- Job: body of a two-stage planetary gearbox; guides both sets of planets and carries the whole drive.
- Datum: gear axis and rear face, z = 0.
- Gears: three 12-tooth planets a stage, module 1, 20 degrees, shift 0.3, on a 14.03 mm orbit; z = 2.2 to 8.2 and 13.6 to 23.6. Each stage needs 39 ring teeth.
- Rear: adapter with a 49.96 mm spigot, 1.5 long; four M5 screws on a 70 mm circle at 45 degrees.
- Front, at z = 42: flange with a 49.92 mm spigot, 17.8 long; four M4 screws at ±23.5, ±23.5.
- Below: bracket 30 mm under the axis; four M6 screws, 6 mm deep, at x = ±17.5 and z = 7 and 35.
- Room: 35 mm to the sides and above.
- Load: 36 N m at the output for a moment.
- Greased for life; dry cabinet.
- 2,000 a year.

Both stages need the same 39 teeth, so I cut one ring straight into the body. A pressed-in ring would only add a joint in the path of the 36 N m.

The body is milled from 60 mm square 42CrMo4, tempered to 30 HRC before cutting. That is soft enough to broach, and no later hardening can warp the teeth. It is blackened against rust.

The teeth run from z = 1.6 to 24. The 50 mm bores on either side are wider than the 43.3 mm roots, so a broach passes right through and the same bores take the spigots. The tooth ends have 0.5 mm chamfers, on which the planets find their mesh.

At x = 17.5 the front bore lies only 12 mm above the underside. The M6 threads therefore stop at 7 mm, which still covers the 6 mm of screw. The M5 and M4 threads lie in the solid corners.

CAD program (build123d, mm):

```python
"""Gear housing."""

from math import acos, cos, pi, radians, sin, tan
from build123d import *

LEAD_IN = 0.5
EDGE = 0.3
PITCH = {2.5: 0.45, 3: 0.5, 4: 0.7, 5: 0.8, 6: 1, 8: 1.25}
SQUARE, SQUARE_R = 60, 4
HOUSING_L = 42
SPIGOT_D = 50
ADAPTER_SPIGOT_L = 1.5
CORNER_HOLES = [(35 * cos(radians(a)), 35 * sin(radians(a))) for a in range(45, 360, 90)]  # M5 on the 70 circle of 60 mm gearheads
FLANGE_HOLES = [(23.5 * x, 23.5 * y) for x, y in ((1, 1), (-1, 1), (-1, -1), (1, -1))]  # M4
MOUNT_HOLES = [(17.5 * x, HOUSING_L / 2 + 14 * z) for x in (1, -1) for z in (1, -1)]  # M6 at 35 x 28 in the housing's underside, as (x, z)
CORNER_THREAD_L, FLANGE_THREAD_L, MOUNT_THREAD_L = 10, 9, 7
MODULE, PRESSURE_ANGLE, BACKLASH = 1, 20, 0.04
RING_TEETH = 39
RING_SHIFT = 0.9
RING_TIP_D, RING_ROOT_D, TOOTH_CHAMFER = 39, 43.3, 0.5
RING_FROM, RING_TO = ADAPTER_SPIGOT_L + 0.1, 24  # from the housing's rear face
FLIP = Rot(0, 180, 0)


def section(points):
    """Half section of a round piece, as (radius, z)."""
    with BuildSketch(Plane.XZ) as sketch:
        Polygon(*points, align=None)
    return sketch.sketch


def drill_depth(d, thread):
    return thread + 2 * PITCH[d]


def tapped_hole(d, thread):
    """A blind thread going down from z = 0, with its tap drill's run-out and point."""
    core, depth = (d - PITCH[d]) / 2, drill_depth(d, thread)
    with BuildPart() as part:
        revolve(section([(0, 0), (d / 2, 0), (d / 2, -thread), (core, -thread), (core, -depth), (0, -depth - core * tan(radians(31)))]), Axis.Z)
    return part.part


def flank(teeth, shift, thinner, low, high, steps=6):
    """An involute flank from radius low to high, as (radius, angle from the tooth's middle)."""
    alpha = radians(PRESSURE_ANGLE)
    base = MODULE * teeth / 2 * cos(alpha)
    half = (pi / 2 + 2 * shift * tan(alpha) - thinner / MODULE) / teeth + tan(alpha) - alpha
    start = max(low, base)
    radii = [start + (high - start) * (k / steps) ** 1.5 for k in range(steps + 1)]
    return [(r, half - tan(acos(base / r)) + acos(base / r)) for r in radii]


def toothed(teeth, side, root=None):
    """An outline with a tooth on +X; root is where a fillet under the flank meets the root circle."""
    polar = lambda r, a: (r * cos(a), r * sin(a))
    step, foot = 2 * pi / teeth, root or side[0]
    with BuildSketch() as sketch:
        with BuildLine():
            for middle in (k * step for k in range(teeth)):
                for way in (-1, 1):
                    Spline(*[polar(r, middle + way * a) for r, a in side])
                    if root:
                        TangentArc(polar(side[0][0], middle + way * side[0][1]), polar(root[0], middle + way * root[1]), tangent=polar(-1, middle + way * side[0][1]))
                ThreePointArc(*[polar(side[-1][0], middle + way * side[-1][1]) for way in (-1, 0, 1)])
                ThreePointArc(*[polar(foot[0], middle + a) for a in (foot[1], step / 2, step - foot[1])])
        make_face()
    return sketch.sketch


def ring_flank():
    return flank(RING_TEETH, RING_SHIFT, -BACKLASH, RING_TIP_D / 2, RING_ROOT_D / 2)


r, tip = SPIGOT_D / 2, RING_TIP_D / 2
with BuildPart() as part:
    with BuildSketch():
        RectangleRounded(SQUARE, SQUARE, SQUARE_R)
        add(toothed(RING_TEETH, ring_flank()), mode=Mode.SUBTRACT)
    extrude(amount=HOUSING_L)
    revolve(section([(0, 0), (r + EDGE, 0), (r, EDGE), (r, RING_FROM), (0, RING_FROM)]), Axis.Z, mode=Mode.SUBTRACT)
    revolve(section([(0, RING_TO), (r, RING_TO), (r, HOUSING_L - LEAD_IN), (r + LEAD_IN, HOUSING_L), (0, HOUSING_L)]), Axis.Z, mode=Mode.SUBTRACT)
    with Locations(Pos(0, 0, RING_TO), Pos(0, 0, RING_FROM) * FLIP):
        CounterSinkHole(tip - TOOTH_CHAMFER, tip + TOOTH_CHAMFER, counter_sink_angle=90)
    with Locations(*[Pos(x, y) * FLIP for x, y in CORNER_HOLES]):
        add(tapped_hole(5, CORNER_THREAD_L), mode=Mode.SUBTRACT)
    with Locations(*[(x, y, HOUSING_L) for x, y in FLANGE_HOLES]):
        add(tapped_hole(4, FLANGE_THREAD_L), mode=Mode.SUBTRACT)
    with Locations(*[Pos(x, -SQUARE / 2, z) * Rot(90, 0, 0) for x, z in MOUNT_HOLES]):
        add(tapped_hole(6, MOUNT_THREAD_L), mode=Mode.SUBTRACT)

result = part.part
```
